Gas comes into the hob from below and has to turn forward into its supply rail. Please design the fitting that does this.

Datum: the inlet's vertical axis and the upper face of the tray's floor, which is 0.6 mm steel. The floor has a hexagonal hole, 27.4 mm across flats, with two flats facing front and rear. The rail is a steel tube, 16 mm outside and 14 mm inside. It arrives from the front, 10.4 mm above the datum, and ends 7 mm before the axis. The joint must be gas-tight for life.

Below, the fitter connects a hose with a G 1/2 union and a flat washer. He tightens it hard, and the thin floor can't take that torque. The fitting may reach 40 mm below the floor. Flow is 0.7 m³/h at 20 mbar, in a damp cabinet. Quantity: 100,000 a year.

A fitting that must be brazed, threaded and held with a spanner can come from one piece of hexagon bar. I take free-cutting steel 11SMnPb30, 27 mm across flats, turn and drill it, braze the rail in with silver solder, and zinc-plate it afterwards.

The hexagon passes through the tray with 0.2 mm a side, which keys it. It carries on 11 mm below the floor, where a second spanner holds it while the hose is tightened.

Under it is the G 1/2 thread, 14 mm long, of which 12.5 mm is full, with a relief of 3 mm behind. The flat end, 3 mm wide round a 12 mm bore, takes the washer. The tip lies 28 mm below the floor.

The bore ends blind, with over 3 mm of metal above it. A 10 mm cross port meets it from the front. The rail enters a 16.1 mm socket about 6.5 mm deep and stops on its shoulder, with 0.05 mm all round for the solder.

CAD program (CadQuery, mm):

```python
"""Inlet elbow. G 1/2 male inlet with a flat sealing face, for a gas hose."""

from math import cos, radians, tan
import cadquery as cq

TRAY_Z = 28
RAIL_Z = TRAY_Z + 11
SHEET = 0.6
RAIL_D = 16
RAIL_STOP = 7
G_HALF = 20.96
ELBOW_AF, ELBOW_H, ELBOW_BORE, ELBOW_BORE_Z, ELBOW_PORT, BRAZE_GAP = 27, 22, 12, 15, 10, 0.1
ELBOW_FLATS = 11


def turned(*profile):
    """A body of revolution about z from (radius, z) corners."""
    return cq.Workplane("XZ").polyline(profile).close().revolve(360, (0, 0, 0), (0, 1, 0))


def drilled(d, z0, z1):
    """A hole from z0 to z1 that ends in the drill's point."""
    return turned((0, z0), (d / 2, z0), (d / 2, z1), (0, z1 + 0.3 * d * (1 if z1 > z0 else -1)))


def corner_chamfer(af, z):
    return [(af / 2 - 0.1, z), (0.6 * af - 0.1, z - 0.1 * af * tan(radians(30)))]


def hexagon(af, z0, z1):
    """Hexagon bar, its flats facing y, with chamfered corners."""
    inner, outer = corner_chamfer(af, z1)
    return (
        cq.Workplane("XY", origin=(0, 0, z0))
        .polygon(6, af / cos(radians(30)))
        .extrude(z1 - z0)
        .intersect(turned((0, z0), (af, z0), (af, outer[1]), outer, inner, (0, z1)))
    )


ELBOW_TIP, ELBOW_FOOT, ELBOW_RAIL = -TRAY_Z - SHEET, -ELBOW_FLATS - SHEET, RAIL_Z - TRAY_Z - SHEET
ELBOW_PROFILE = [(9, ELBOW_TIP), (G_HALF / 2, ELBOW_TIP + 1.5), (G_HALF / 2, ELBOW_FOOT - 3), (9.1, ELBOW_FOOT - 3), (9.1, ELBOW_FOOT)]

rail_plane = cq.Workplane("XZ", origin=(0, 0, ELBOW_RAIL))
rail_socket = rail_plane.workplane(offset=RAIL_STOP).circle((RAIL_D + BRAZE_GAP) / 2).extrude(ELBOW_AF - RAIL_STOP)
port = rail_plane.circle(ELBOW_PORT / 2).extrude(ELBOW_AF)

result = (
    hexagon(ELBOW_AF, ELBOW_FOOT, ELBOW_H)
    .union(turned((0, ELBOW_TIP), *ELBOW_PROFILE, (0, ELBOW_FOOT)))
    .cut(drilled(ELBOW_BORE, ELBOW_TIP, ELBOW_BORE_Z))
    .cut(rail_socket)
    .cut(port)
)
```
